A 48 g indoor drone needs 40,000 anticlockwise propellers a year, 40 mm across. Each should lift 45 g at 45,000 rpm from a motor that gives 3 mN m at most.

Datum: the flat top of the motor's rotor, on its axis. A plain steel shaft, 1.5 mm, stands 3.1 mm above it with a 0.2 chamfer. The flat is 4 mm across; from there the rotor falls away as a cone to 11.4 mm across at z = -1.4. A guard with an inner radius of 21.2 surrounds the propeller from z = -0.1 down to -4.7, and must shield the tips.

Pilots push propellers on, with a pin from below to back the shaft, and lever them off. Blades hit walls and curtains, and indoor air may be dry or humid.

Blades that meet walls should bend, not shatter, so I mould them in PA6. It also grips the plain shaft without a screw. The bore is 1.42 ± 0.035 mm, at least 0.045 mm tight, which leaves something in hand when humid air swells the nylon.

The guard starts just under the hub's foot, so level blades would pass over it. They leave the hub 1.1 mm up and slope down 7°, which brings the middle of the tips to z = -1.1 at rest, and their upper edges to -0.5. The tips turn at 19.9 mm radius, 1.3 mm inside the guard.

With its top at z = -0.1, the guard wouldn't shield the tips at full speed. Each blade weighs 0.08 g, centred 11 mm out, and at 45,000 rpm (4,712 rad/s) it pulls outward with 0.00008 × 0.011 × 4,712² = 20 N, which straightens the slope. I estimate that the tips rise by 1 mm in dry air and 1.4 mm in humid air, so that their upper edges would run 0.6 to 1 mm above that top. The rotor is too close under the blades for me to lower them enough, so I ask the guard's designer to make it 2 mm taller, with its top at z = 1.9 and its foot still at -4.7. The edges then run 1 to 1.4 mm below the top, and even level blades would keep their tips under it. What stands on the guard rises with it, and the guard gains about 1 g.

There are three blades with a pitch of 40 mm, easing off toward the hub. They are 0.7 to 0.9 mm thick beyond a radius of 8 mm and about 1.3 mm at the hub, with 0.4 mm edges that the mould can fill. Thinner blades would lift better. I estimate 52 g each for 2.7 mN m, still to be tested.

The hub is 4.4 mm across and 5 mm tall.

The model, in CadQuery:

```python
"""Propeller CCW."""

import math
import cadquery as cq


def tan(degrees):
    return math.tan(math.radians(degrees))


SHAFT_D = 1.5
PROP_HUB_D, PROP_HUB_H, BLADES = 4.4, 5, 3
PROP_GRIP = 0.08
PROP_PITCH, PITCH_FROM = 40, 11
BLADE_ROOT_Z, BLADE_DROOP = 1.1, 7  # the blades leave the hub's foot and slope down; at speed they straighten, and the guard's top must be at z = 1.9 to cover their tips
BLADE = [(1.5, -1.4, 1.4, 1.4), (4.5, -1.9, 1.8, 1.1), (8, -2.7, 2.5, 0.9), (12, -3.4, 3.1, 0.8), (16, -3.4, 2.8, 0.8), (18.5, -2.9, 1.9, 0.8), (19.8, -2, 0.8, 0.7)]  # radius, trailing edge, leading edge, thickness
BLADE_EDGE, BLADE_CAMBER = 0.4, 0.06


def turned(points):
    """A half section (radius, z), revolved about z."""
    return cq.Workplane("XZ").polyline(points).close().revolve(360, (0, 0, 0), (0, 1, 0))


def blade_line(radius, trailing, leading, swell=0.0):
    """Tail, crown and nose of a section's camber line as (y, z), with the crown raised by swell. The pitch eases off toward the hub."""
    rise = (leading - trailing) * PROP_PITCH / (2 * math.pi * max(radius, PITCH_FROM))
    level = BLADE_ROOT_Z - (radius - BLADE[0][0]) * tan(BLADE_DROOP)
    tail, nose = cq.Vector(trailing, level - rise / 2), cq.Vector(leading, level + rise / 2)
    across = cq.Vector(-rise, leading - trailing)
    crown = (tail + nose) * 0.5 + across * BLADE_CAMBER + across.normalized() * swell
    return tail, crown, nose


def blade_section(radius, trailing, leading, thickness):
    """A thin cambered section between two arcs, with a land at each edge."""
    tail, lower, nose = blade_line(radius, trailing, leading, -thickness / 2)
    upper = blade_line(radius, trailing, leading, thickness / 2)[1]
    land = BLADE_EDGE / 2 / (nose - tail).normalized().x
    return (
        cq.Workplane("YZ", origin=(radius, 0, 0))
        .moveTo(tail.x, tail.y + land)
        .lineTo(tail.x, tail.y - land)
        .threePointArc((lower.x, lower.y), (nose.x, nose.y - land))
        .lineTo(nose.x, nose.y + land)
        .threePointArc((upper.x, upper.y), (tail.x, tail.y + land))
        .wire()
        .val()
    )


def make_propeller_ccw():
    bore = (SHAFT_D - PROP_GRIP) / 2
    blade = cq.Workplane(obj=cq.Solid.makeLoft([blade_section(*row) for row in BLADE]))
    propeller = turned([
        (bore + 0.2, 0), (PROP_HUB_D / 2 + 0.05, 0), (PROP_HUB_D / 2 - 0.05, PROP_HUB_H - 0.2), (PROP_HUB_D / 2 - 0.25, PROP_HUB_H), (bore, PROP_HUB_H), (bore, 0.3)
    ]).rotate((0, 0, 0), (0, 0, 1), 60)
    for i in range(BLADES):
        propeller = propeller.union(blade.rotate((0, 0, 0), (0, 0, 1), i * 360 / BLADES))
    return propeller


result = make_propeller_ccw()
```
